The rechargeable cell of a toy vehicle lies in a well in the underside of its power box. The well needs a door that a child can't open without a tool.

1. Datum: the centre of the well's mouth, in the box's flat underside. The well is 31.6 mm wide and 54.2 mm long.
2. The cell, 30 x 42 x 8 mm, fills the well to 16.6 mm past the centre and ends 1 mm inside the mouth. A foam pad, 20 x 30 x 1.5 mm, is to press on it.
3. Beyond the cell is its plug. The plug's leads bend out to 1.6 mm below the underside, 20.5 to 24.5 mm past the centre.
4. Pilot holes for 2.2 mm tapping screws lie 30.4 mm from the centre at either end, 0.5 mm off the long axis.
5. Nothing may hang more than 7 mm below the underside.
6. 20,000 a year.

Two screws satisfy the rule on tools. The door is a flat ABS plate, 1.6 mm thick, that overlaps the well by 1.6 mm all round. It runs out into a rounded ear at each end with a 2.4 mm screw hole.

Its inner face lies 1 mm from the cell, so the 1.5 mm foam is squeezed by a third and keeps the cell from rattling.

The leads don't fit behind a flat plate. Lowering the whole door would cost clearance everywhere, so only the plug's end bulges: a blister 9.6 mm long and 3 mm deep inside, which leaves 1.4 mm under the leads. Its outside hangs 4.6 mm below the box.

Lips 1.5 mm high enter the two ends of the well with 0.25 mm of play and place the door before the screws go in. They are left out beside the cell, which needs the width.

All of it follows the mould's pull, so the tool has no slides.

The model, in CadQuery:

```python
"""Hatch."""

import math
import cadquery as cq

M = 8
DRAFT = 0.7  # degrees, on the lips and the blister
BOX_WALL = 1.6
BOARD_X = 50
POST_ROWS = (-24.5, 36.3)  # the hatch's two screws stand beyond the ends of the cell's well
HATCH_SCREWS = [(BOARD_X, y) for y in POST_ROWS]
CELL = (30, 42, 8)
CELL_Y = 1.5
WELL_X = 50.5
WELL_WIDE = 31.6
WELL_ENDS = (-21.2, 33)
WELL_Y = sum(WELL_ENDS) / 2
BAY_Y, BLISTER = 28.4, 3  # the plug's bay beyond the cell, and the hatch's bulge over its leads


def well_outline(inset=0, radius=0):
    outline = cq.Sketch().rect(WELL_WIDE - 2 * inset, WELL_ENDS[1] - WELL_ENDS[0] - 2 * inset)
    if radius:
        outline = outline.vertices().fillet(radius).reset()
    return outline


def blister_outline(inset=0):
    return (
        cq.Sketch()
        .rect(WELL_WIDE - 2 * inset, 9.6 - 2 * inset)
        .vertices()
        .fillet(2.4 - inset)
        .reset()
    )


def make_hatch():
    """Shuts the cell's well. Its lips enter the well's two ends.

    z = 0 is the box's underside, with the box above it. The centre of the well's mouth lies at x = 50.5, y = 5.9, and Y runs along the well toward the plug."""
    well = cq.Workplane("XY", origin=(WELL_X, WELL_Y, 0))

    # the lips' inner sides are drawn at their tips, where the space between them is widest
    lip_inset = 1.4 - 1.5 * math.tan(math.radians(DRAFT))
    between_lips = (
        cq.Workplane(cq.Plane(origin=(WELL_X, WELL_Y, 1.5), xDir=(1, 0, 0), normal=(0, 0, -1)))
        .placeSketch(well_outline(lip_inset))
        .extrude(1.5, taper=DRAFT)
    )
    lips = (
        well.placeSketch(well_outline(0.25, 1))
        .extrude(1.5, taper=DRAFT)
        .cut(between_lips)
        .cut(cq.Workplane("XY", origin=(WELL_X, CELL_Y, 0)).box(2 * WELL_WIDE, CELL[1] + 0.6, M))
    )

    plate = (
        well.placeSketch(well_outline(-BOX_WALL, 2))
        .extrude(-BOX_WALL)
        .union(
            cq.Workplane("XY", origin=(BOARD_X, sum(POST_ROWS) / 2, 0))
            .slot2D(POST_ROWS[1] - POST_ROWS[0] + 6.4, 6.4, 90)
            .extrude(-BOX_WALL)
        )
    )

    blister = (
        cq.Workplane("XY", origin=(WELL_X, BAY_Y - 0.4, -BLISTER - BOX_WALL))
        .placeSketch(blister_outline())
        .extrude(BLISTER + 0.1, taper=-DRAFT)
    )
    blister_hollow = (
        cq.Workplane("XY", origin=(WELL_X, BAY_Y - 0.4, -BLISTER))
        .placeSketch(blister_outline(BOX_WALL))
        .extrude(BLISTER, taper=-DRAFT)
    )
    screws = (
        cq.Workplane("XY", origin=(0, 0, -M / 2))
        .pushPoints(HATCH_SCREWS)
        .circle(1.2)
        .extrude(M)
    )

    return plate.union(lips).union(blister).cut(blister_hollow).cut(screws)


result = make_hatch()
```
